We need the rod that carries an air piston's force to the clevis of an enclosed clamp. At the front it passes through a 4.8 mm thick flag with a 10.2 mm hole, which it must centre and clamp, and screws into an M10 thread 16 mm deep. The piston seats 139 mm behind the flag's rear face. It has an 8 mm web with a 10 mm hole, an airtight joint is needed there, and an M10 nut 18 mm long follows. The rod slides 81.2 mm in a 14 mm bronze bush and lip seal; when it is forward, the bush begins 95 mm behind the flag. It pushes with 2.3 kN and pulls with 2.2 kN at 8 bar, with no side load. A fitter must be able to hold it while tightening. Volume is 2,000 a year.

With only axial load, C45 is strong enough. The rod is turned, its body is ground to 13.94 mm for the bush, and hard chrome protects the surface under the seal.

Both ends step down to M10, so the shoulders clamp flag and piston. A 4.7 mm plain land centres the flag, and a 6.5 mm land of 9.94 mm centres the piston. In that second land lies a groove for a 1.5 mm O-ring, which closes the leak path through the piston. The groove's 7.6 mm root is the weakest section: 2,200 N over 45 mm² is 49 MPa, before tightening.

Two flats, 12 mm across, take a spanner. They end 9 mm behind the front shoulder. With the rod fully back the bush begins at 95 − 81.2 = 13.8 mm, so the flats never enter bush or seal. Thread reliefs let both threads run out cleanly.

The model, in build123d:

```python
"""Piston rod. z = 0 is the shoulder on the flag, which is centred by the land before it."""

import math
from build123d import *

M10 = (10, 1.5, 8.5)
LEAD_IN = 0.4  # chamfer on the edges of both shoulders, measured along the radius
SHAFT_Y, SHAFT_Z, ROD_Z = 54, 25, 61
CRANK = 28
LINK = ROD_Z - SHAFT_Z
OVER_CENTRE = 2
CRANK_PIN_Z = ROD_Z - LINK * math.cos(math.radians(OVER_CENTRE))
CRANK_LEAN = math.degrees(math.asin((CRANK_PIN_Z - SHAFT_Z) / CRANK))
CRANK_PIN_Y = SHAFT_Y - CRANK * math.cos(math.radians(CRANK_LEAN))
CLEVIS_PIN_Y = CRANK_PIN_Y - LINK * math.sin(math.radians(OVER_CENTRE))
SHELL_L = 179
CLEVIS_L = 46.5
FLAG_T = 4.8
FLAG_Y = CLEVIS_PIN_Y + CLEVIS_L
COVER_T = 25
SPIGOT_L = 6
PISTON_T = 16
PISTON_DISH = 4
PISTON_GAP = 1
ROD_D, ROD_PLAY, ROD_NOSE, ROD_LAND, ROD_TAIL, ROD_RELIEF_D, ROD_RELIEF_W = 14, 0.06, 18.5, FLAG_T - 0.1, 21, 7.8, 2.5
ROD_LEAD = 1.5
ROD_GROOVE_AT = 2
ROD_RELIEF_AT = 6.5
ROD_GROOVE_D = 7.6
ROD_GROOVE_W = 2
ROD_FLATS = 12
ROD_FLATS_AT = 2
ROD_FLATS_L = 7
TUBE_Y = SHELL_L + COVER_T
PISTON_Y = TUBE_Y + SPIGOT_L + PISTON_GAP
ROD_Y = FLAG_Y + FLAG_T
PISTON_WEB = PISTON_T - 2 * PISTON_DISH
ROD_L = PISTON_Y + PISTON_DISH - ROD_Y
ON_FLOOR = (Align.CENTER, Align.CENTER, Align.MIN)


def window(u0, u1, v0, v1, radius=0):
    """A rectangle between its edges."""
    with BuildSketch() as figure:
        with Locations(((u0 + u1) / 2, (v0 + v1) / 2)):
            RectangleRounded(u1 - u0, v1 - v0, radius) if radius else Rectangle(u1 - u0, v1 - v0)
    return figure.sketch


def turned(*points):
    """A round body about Z from its half section (radius, z)."""
    with BuildPart() as body:
        with BuildSketch(Plane.XZ):
            Polygon(*points, align=None)
        revolve(axis=Axis.Z)
    return body.part


r, m, end = (ROD_D - ROD_PLAY) / 2, M10[0] / 2, ROD_L + ROD_TAIL
with BuildPart() as part:
    add(turned((0, -ROD_NOSE), (m - 1, -ROD_NOSE), (m, 1 - ROD_NOSE), (m, 0), (r - LEAD_IN, 0), (r, LEAD_IN), (r, ROD_L - ROD_LEAD),
               (r - LEAD_IN, ROD_L), (m - ROD_PLAY / 2, ROD_L), (m - ROD_PLAY / 2, ROD_L + PISTON_WEB), (m, ROD_L + PISTON_WEB), (m, end - 1), (m - 1, end), (0, end)))
    with BuildSketch(Plane.XZ):
        add(window(ROD_RELIEF_D / 2, r, -ROD_LAND - ROD_RELIEF_W, -ROD_LAND))
        add(window(ROD_GROOVE_D / 2, r, ROD_L + ROD_GROOVE_AT, ROD_L + ROD_GROOVE_AT + ROD_GROOVE_W))
        add(window(ROD_RELIEF_D / 2, r, ROD_L + ROD_RELIEF_AT, ROD_L + ROD_RELIEF_AT + ROD_RELIEF_W))
    revolve(axis=Axis.Z, mode=Mode.SUBTRACT)
    with Locations(*[(k * (ROD_FLATS + ROD_D) / 2, 0, ROD_FLATS_AT) for k in (-1, 1)]):
        Box(ROD_D, ROD_D, ROD_FLATS_L, align=ON_FLOOR, mode=Mode.SUBTRACT)

result = part.part
```
